A worm gear motor drives the door of a delivery robot from above. It needs a support that holds its shaft in line with the door's spindle.
- Datum: the spindle's axis, on top of the aluminium plate that carries everything.
- Plate: M4 threads at x = ±24, y = 80.
- Motor: its mounting face is 39 mm up and looks down. M4 threads at x = ±15, y = -13 and 35; round the shaft a boss 13 across and 1 high.
- Underneath, the spindle is 20 across and ends 35 up. A clutch nut and a set screw on it must stay within reach of tools.
- The door's arm swings below 17 mm height and stays short of y = 35 within 32 mm of the middle.
- Load: 3.5 N m about the spindle's axis, and 0.4 kg of motor.
- 3,000 needed yearly, indoors.

The arm sweeps the space on one side of the spindle, so the support can stand only on the other. That gives a Z: a foot on the plate, one upright leg at y = 56, and a shelf that reaches back over the spindle. Three sides stay open for tools.

It is 3.04 mm mild steel, 64 mm wide, laser-cut, bent twice and zinc plated. The shelf's top is at 39; its underside clears the spindle by 1 mm, so much thicker sheet would touch.

The motor's 3.5 N m twists the leg. For a strip of 64 x 3.04 the shear stress is 3,500 / 197 = 18 N/mm², and the twist over the leg's height about 0.15°, which the door doesn't notice.

A 14 mm hole lets the motor's boss through. The six screw holes are 4.5 mm, so the motor can be lined up with the spindle before tightening.

CAD program (FreeCAD, mm):

```python
"""Motor bracket."""

import FreeCAD as App
import Part
from FreeCAD import Vector

SIDES = (-1, 1)  # left, right


def corners(across, along, at=(0, 0)):
    return [(at[0] + i * across / 2, at[1] + j * along / 2) for j in SIDES for i in SIDES]


SHEET_T = 3.04
CLEAR = {3: 3.4, 4: 4.5, 5: 5.5, 6: 6.6, 10: 10.5}
HEAD_TOP = 866
MOTOR_Z, MOTOR_SCREWS, MOTOR_LEG_Y, MOTOR_FEET = 905, corners(30, 48, (0, 11)), 56, [(-24, 80), (24, 80)]


def bent(points, thickness, radius, width):
    """A strip of that width, bent along a centre line on the YZ plane with that inside radius."""
    line = [Vector(0, y, z) for y, z in points]
    ways = [(b - a).normalize() for a, b in zip(line, line[1:])]
    left, right, radii = [], [], []
    for point, before, after in zip(line, [ways[0], *ways], [*ways, ways[-1]]):
        mitre = Vector(1, 0, 0).cross(before + after) * (thickness / 2 / (1 + before.dot(after)))
        left.append(point + mitre)
        right.append(point - mitre)
        if turn := before.cross(after).x:
            radii += [(left[-1], radius + thickness * (turn < 0)), (right[-1], radius + thickness * (turn > 0))]
    section = Part.Face(Part.makePolygon([*right, *left[::-1], right[0]]))
    section.translate(Vector(-width / 2, 0, 0))
    strip = section.extrude(Vector(width, 0, 0))
    for corner, size in radii:
        strip = strip.makeFillet(size, [e for e in strip.Edges if (e.CenterOfMass - corner).Length < 0.001])
    return strip


top = MOTOR_Z - HEAD_TOP - SHEET_T / 2
bracket = bent([(-22, top), (MOTOR_LEG_Y, top), (MOTOR_LEG_Y, SHEET_T / 2), (MOTOR_FEET[0][1] + 8, SHEET_T / 2)], SHEET_T, SHEET_T, 64)
holes = [Part.makeCylinder(CLEAR[4] / 2, 100, Vector(x, y, -50)) for x, y in MOTOR_SCREWS + MOTOR_FEET]
holes.append(Part.makeCylinder(7, 100, Vector(0, 0, -50)))

result = bracket.cut(holes)
Part.show(result)
```
